Three of these idler gears carry torque from an 18-tooth sun to a 72-tooth ring gear, both module 1 with a 20 degree pressure angle, on standing pins 22.5 mm from the sun's axis. Each runs on a drawn-cup needle bearing 12 mm outside and 10 mm long, between two 0.5 mm thrust washers in a gap of 13 mm, and within a round pocket of 31 mm. At starting each mesh passes 545 N, the gear turns at up to 500 rpm in oil, and 4,500 are needed a year.

The centre distance settles the teeth: 2 x 22.5 - 18 = 27, and (72 - 27) / 2 gives the same 22.5 mm at the ring. The tip circle is then 29 mm, 1 mm clear of the pocket all round.

The washers leave 12 mm, so I make the gear 11.8 mm wide and let it float by 0.2 mm. An idler's teeth are bent both ways in each turn. At starting the root sees about 545 / (11.8 x 1 x 0.35) = 132 MPa, modest for case-hardened 16MnCr5, and the hard flanks are there for wear.

The bore is 11.985 mm, a light press for the needle cup, which needs a stiff ring to keep it round; 6 mm of steel between bore and tooth root gives that. Teeth are 0.08 mm thin for backlash. The blank is turned and bored, hobbed straight through, case-hardened and ground.

CAD program (CadQuery, mm):

```python
"""Second planet."""

import math
import cadquery as cq

N6 = 0.015
MODULE, PRESSURE_ANGLE, BACKLASH = 1, 20, 0.08
RING_TEETH = 72
SUN_2 = 18
PLANET_2 = (RING_TEETH - SUN_2) // 2
PLANET_W = 11.8
NEEDLE_D = 12
NEEDLE_SEAT = NEEDLE_D - N6


def polar(r, angle):
    return r * math.cos(math.radians(angle)), r * math.sin(math.radians(angle))


def spaced(count, first=0):
    return [first + 360 * i / count for i in range(count)]


def flanks(teeth, inner, outer, thicker):
    """For each tooth, its rising and its falling involute between two radii."""
    pitch, pressure = MODULE * teeth / 2, math.radians(PRESSURE_ANGLE)
    base = pitch * math.cos(pressure)
    start = max(base, inner)

    def half(r):
        roll = math.acos(base / r)
        return math.degrees((math.pi * MODULE / 2 + thicker) / 2 / pitch + math.tan(pressure) - pressure - math.tan(roll) + roll)

    radii = [start + (outer - start) * (i / 4) ** 1.5 for i in range(5)]
    side = [(inner, half(start))] * (inner < base) + [(r, half(r)) for r in radii]
    return [([polar(r, a - h) for r, h in side], [polar(r, a + h) for r, h in side[::-1]]) for a in spaced(teeth)]


def toothed(teeth):
    outline = cq.Workplane("XY").moveTo(*teeth[0][0][0])
    for a, (up, down), (following, _) in zip(spaced(len(teeth)), teeth, teeth[1:] + teeth[:1]):
        outline = (
            outline.spline(up[1:], includeCurrent=True)
            .threePointArc(polar(math.hypot(*down[0]), a), down[0])
            .spline(down[1:], includeCurrent=True)
            .threePointArc(polar(math.hypot(*down[-1]), a + 180 / len(teeth)), following[0])
        )
    return outline.close()


def gear(teeth):
    return toothed(flanks(teeth, MODULE * (teeth / 2 - 1.25), tip(teeth) / 2, -BACKLASH))


def tip(teeth):
    return MODULE * (teeth + 2)


teeth = PLANET_2

planet = (
    gear(teeth)
    .extrude(PLANET_W)
    .faces(">Z")
    .workplane(origin=(0, 0, 0))
    .hole(NEEDLE_SEAT)
)

result = planet
```
